- Closes the back of a robot head's inner frame, carries the rear panels and takes the pull of two camera cables.
- Datum: centre of the head's underside; x sideways, y back, z up.
- Skin, half width/rear: 42/34 at z 15, 54/51 at 45, 52/50 at 75, 33/28 at 102; top 114.5. Panels reach 2.4 under it, and their screw bosses, 7.4 across, 5 or more; the side ones move 0.9 inward.
- Panel screws, M2: from behind (x,z) (±30,55), (±23,83), (±29.5,34), (±23,19.5); from above (x,y) (±17,16); from each side (y,z) (26.5,73), (19,27).
- The front half meets it at y 4, with M2 threads at (±29,13.5), (±37,86) and pegs 3.6 across, 3.5 long, at (0,103), (−44,58).
- Two 19 mm touch boards face the skin at (±50,19,43).
- The cables, 3.4 mm each, run down side by side at x 11, y 16, and leave below.
- It must come off for service. Ten a year.

Service decides the joint: four M2 screws go in from behind, through lugs 4 mm thick, into the front half. Their heads sink in 4.6 mm recesses under the panels. The peg holes are 4.2 mm, 0.6 over the pegs, so they guide the halves together while the screws do the holding.

For the cables a rib grows from the shell to y 17.5. A slot of 2.2 × 3.8 mm through it leaves a bridge 8.5 mm wide and 2.5 mm thick. Both cables lie against it, 6.8 mm together, under one tie, so a tug ends here and not at the cameras.

The shell is 1.8 mm thick and lies 4.6 mm under the skin, clear of the walls of pressed panels. Their screw bosses reach deeper, so it has 8.4 mm pockets for them, 0.5 mm clear all round, and the side panels' posts lie 0.9 mm further in to leave room for the stroke. Fourteen posts of 11.2 mm, 7 mm where they stand out of the shell, hold heat-set inserts for the panel screws. They point back, up and to both sides, which is why I print it in PA12 powder without supports.

The part in CadQuery (millimetres):

```python
"""Rear frame."""

import math
import cadquery as cq

RIGHT, LEFT, BACK, FORE, UP, DOWN = (1, 0, 0), (-1, 0, 0), (0, 1, 0), (0, -1, 0), (0, 0, 1), (0, 0, -1)
BOTH = (-1, 1)
NECK_Y, NECK_Z = -8, 166
HEAD_Z = 175  # the head's underside, like NECK_Z a height in the whole robot; the part's own z is 0 there
SERVO_W = 21
LUG_Z = 21.5
HEAD_H, CROWN_Y = 114.5, -6
FLANK = [(27, 0), (33.5, 5), (42, 15), (50, 30), (53.5, 45), (54, 60), (51.5, 75), (45, 90), (33, 102)]
FACE = [(-38.5, 0), (-44.5, 5), (-51.5, 13), (-54, 23), (-53, 33), (-50, 43), (-49.5, 53), (-50.5, 65), (-50.5, 77), (-46.5, 89), (-36.5, 102)]
NAPE = [(13, 0), (21.5, 5), (34.5, 15), (45.5, 30), (51, 45), (52, 60), (49.5, 75), (41.5, 90), (28.5, 102)]
FULLNESS = [(0, 2.1, 2.3), (15, 2.1, 2.35), (50, 2.3, 2.35), (85, 2.6, 2.35), (HEAD_H, 2.3, 2)]
PANEL_WALL, LAYER = 2.4, 0.2
FRAME_OUT, FRAME_IN = 4.6, 6.4  # the inner frame's faces, under the skin
MIDDLE = cq.Vector(0, -3, 51)  # the touch boards' places on the skin are sighted from here
NAPE_END = 20
RECESS_D = 4.6
PANEL_BOSS_D = 7.4
PANEL_HOLE = 2.6
FLOATING = ("right side", "left side")
PANEL_STROKE = 0.9
PANEL_SCREWS = {
    "crown": (DOWN, [(s * 17, 16, 60) for s in BOTH]),
    "upper rear": (FORE, [(s * x, 0, z) for s in BOTH for x, z in ((30, 55), (23, 83))]),
    "lower rear": (FORE, [(s * x, 0, z) for s in BOTH for x, z in ((29.5, 34), (23, 19.5))]),
    "right side": (RIGHT, [(0, y, z) for y, z in ((26.5, 73), (19, 27))]),
    "left side": (LEFT, [(0, y, z) for y, z in ((26.5, 73), (19, 27))]),
}
FRAME_RIM_Z, FRAME_SPLIT = 4.5, 4
INSERT_D = 3
INSERT_HOLE = 5
POST_D = 7
FRAME_SCREWS, FRAME_LUG = [(s * x, z) for s in BOTH for x, z in ((29, 13.5), (37, 86))], 4
FRAME_PEGS, FRAME_PEG, FRAME_PEG_PLAY = [(0, 103), (-44, 58)], (3.6, 3.5), 0.6
BOSS_PLAY = 1  # round the panels' bosses
NECK_WAY = 36
BRIDGE_X, BRIDGE_Y, BRIDGE_Z, TIE_WAY = (7, 15.5), (17.5, 20), (16, 24), (2.2, 3.8)  # the camera cables are tied to this bridge
TOUCH_D = 19
TOUCH_WAY = 10
TOUCH_SPOTS = [((s * 50, 19, 43), 8.6) for s in BOTH]


def rod(spot, way, d, start, end):
    """A round from start to end, measured from spot along way."""
    return cq.Solid.makeCylinder(d / 2, end - start, cq.Vector(spot) + cq.Vector(way) * start, cq.Vector(way))


def brick(x0, x1, y0, y1, z0, z1):
    return cq.Solid.makeBox(x1 - x0, y1 - y0, z1 - z0, cq.Vector(x0, y0, z0))


def between(rows, z, k):
    """Column k of rows at height z."""
    i = min(max(sum(row[0] <= z for row in rows), 1), len(rows) - 1)
    a, b = rows[i - 1], rows[i]
    return a[k] + (b[k] - a[k]) * (z - a[0]) / (b[0] - a[0])


def outlines(depth):
    """Flank, face and nape as fine (z, offset) rows, depth under the skin."""
    found = []
    for rows, apex in ((FLANK, 0), (FACE, CROWN_Y), (NAPE, CROWN_Y)):
        side, points = math.copysign(1, rows[0][0]), [cq.Vector(*p) for p in (*rows, (apex, HEAD_H))]
        curve = cq.Edge.makeSpline(points, tangents=[(points[1] - points[0]).normalized(), cq.Vector(-side, 0)], scale=False)
        places = [(curve.positionAt(k / 200), curve.tangentAt(k / 200)) for k in range(201)]
        found.append([(p.y + side * depth * t.x, p.x - side * depth * t.y) for p, t in places])
    return found


OUTLINES = {depth: outlines(depth) for depth in (0, FRAME_OUT, FRAME_IN)}


def head_section(z, depth):
    """Half width, middle and half depth of the level section at z."""
    half, face, nape = (between(rows, z, 1) for rows in OUTLINES[depth])
    return half, (face + nape) / 2, (nape - face) / 2


def fullness(z, u, v):
    n = between(FULLNESS, z, 2 if v > 0 else 1)
    return (abs(u) ** n + abs(v) ** n) ** (1 / n)


def level(p):
    """Under 1 inside the skin, over 1 outside."""
    if p.z >= HEAD_H:
        return 2
    half, middle, deep = head_section(p.z, 0)
    return fullness(p.z, p.x / half, (p.y - middle) / deep)


def on_skin(inside, way):
    """Where a line from inside the head comes out, and the skin's normal there."""
    near, far = 0, HEAD_H
    for _ in range(24):
        step = (near + far) / 2
        near, far = (step, far) if level(inside + way * step) < 1 else (near, step)
    p = inside + way * near
    return p, cq.Vector(*[level(p + cq.Vector(a) * 0.2) - level(p - cq.Vector(a) * 0.2) for a in (RIGHT, BACK, UP)]).normalized()


def head_body(depth, bottom):
    """The head's form, depth under the skin, lofted through level sections from bottom up."""
    flank = [z for z, _ in OUTLINES[depth][0]]
    first, rings, count = sum(z <= bottom for z in flank), [], 28
    for z in [bottom, *[flank[round(first + (196 - first) * k / 19)] for k in range(1, 20)]]:
        half, middle, deep = head_section(z, depth)
        ways = [(math.sin(a), math.cos(a)) for a in (2 * math.pi * k / count for k in range(count))]
        points = [cq.Vector(half * u / fullness(z, u, v), middle + deep * v / fullness(z, u, v), z) for u, v in ways]
        ring = cq.Edge.makeSpline(points, periodic=True, parameters=list(range(count + 1)))
        rings.append(cq.Wire.assembleEdges([ring]))
    return cq.Solid.makeLoft(rings)


def panel_seats():
    """Each panel screw: its panel, the way it goes in, and where the panel's boss stands on the frame, in whole layers."""
    seats = []
    for name, (way, spots) in PANEL_SCREWS.items():
        for spot in spots:
            p, normal = on_skin(cq.Vector(spot), -cq.Vector(way))
            lean = math.acos(-normal.dot(cq.Vector(way)))
            deep = max(5, (PANEL_WALL + 0.6) / math.cos(lean) + PANEL_BOSS_D / 2 * math.tan(lean))
            along = p.dot(cq.Vector(way))
            seats.append((name, way, p + cq.Vector(way) * (LAYER * round((along + deep) / LAYER) - along)))
    return seats


def post_seats():
    """Where each panel screw meets the frame, and the way it goes in: a floating panel's boss stands its stroke above the post."""
    return [(seat + cq.Vector(way) * (PANEL_STROKE * (name in FLOATING)), way) for name, way, seat in panel_seats()]


def touch_seats():
    """Each touch board's seat in the frame, and the way it looks."""
    found = [(*on_skin(MIDDLE, (cq.Vector(spot) - MIDDLE).normalized()), deep) for spot, deep in TOUCH_SPOTS]
    return [(p - normal * deep, normal) for p, normal, deep in found]


SERVO_FRONT = NECK_Y - SERVO_W / 2
SPLIT_SPOTS = [(x, FRAME_SPLIT, z) for x, z in FRAME_SCREWS]
TIE_Z = sum(BRIDGE_Z) / 2


def frame():
    seats, touch = post_seats(), touch_seats()
    low = NECK_Z - HEAD_Z + LUG_Z - 3.5
    room = head_body(FRAME_IN, FRAME_RIM_Z - 1).cut(
        *[rod(seat, way, PANEL_BOSS_D + BOSS_PLAY + 2.8, -25, INSERT_HOLE + 1) for seat, way in seats],
        *[rod(seat, normal, TOUCH_D + 3.6, -1.6, 15) for seat, normal in touch]).clean()
    room = room.cut(
        brick(*BRIDGE_X, BRIDGE_Y[0], 45, *BRIDGE_Z),
        *[rod(p, BACK, POST_D + 2, -INSERT_HOLE - 1, FRAME_LUG) for p in SPLIT_SPOTS],
        *[rod((x, FRAME_SPLIT, z), BACK, POST_D + 2, -INSERT_HOLE - 1, INSERT_HOLE + 1) for x, z in FRAME_PEGS]).clean()
    outside = head_body(FRAME_OUT, FRAME_RIM_Z).cut(room).clean()
    outside = outside.cut(
        *[rod(seat, way, PANEL_BOSS_D + BOSS_PLAY, -25, 0) for seat, way in seats],
        *[rod(seat, normal, TOUCH_D + 0.6, 0, 15) for seat, normal in touch],
        brick(-NECK_WAY / 2, NECK_WAY / 2, SERVO_FRONT - 0.5, NAPE_END + 2, 0, low + 4)).clean()
    outside = outside.fuse(*[rod(seat, way, POST_D, 0, INSERT_HOLE + 0.5) for seat, way in seats]).clean()
    return outside.cut(
        *[rod(seat, way, INSERT_D, -1, INSERT_HOLE) for seat, way in seats],
        *[rod(p, FORE, INSERT_D, -1, INSERT_HOLE) for p in SPLIT_SPOTS],
        *[rod(seat, normal, TOUCH_WAY, -4, 1) for seat, normal in touch],
        brick(BRIDGE_X[0] - 0.5, BRIDGE_X[1] + 0.5, BRIDGE_Y[1], BRIDGE_Y[1] + TIE_WAY[0], TIE_Z - TIE_WAY[1] / 2, TIE_Z + TIE_WAY[1] / 2),
        *[rod(p, BACK, PANEL_HOLE, -0.5, FRAME_LUG + 1) for p in SPLIT_SPOTS],
        *[rod(p, BACK, RECESS_D, FRAME_LUG, 30) for p in SPLIT_SPOTS]).clean()


play = FRAME_PEG_PLAY

r, long = (FRAME_PEG[0] + play) / 2, FRAME_PEG[1] + play
pegs = (
    cq.Workplane("XZ", origin=(0, FRAME_SPLIT, 0))
    .pushPoints(FRAME_PEGS)
    .circle(r)
    .extrude(-long)
    .faces(">Y")
    .chamfer(0.6)
)

result = (
    cq.Workplane(obj=frame())
    .cut(cq.Workplane(obj=brick(-70, 70, -70, FRAME_SPLIT, -5, HEAD_H + 5)))
    .cut(pegs)
)
```
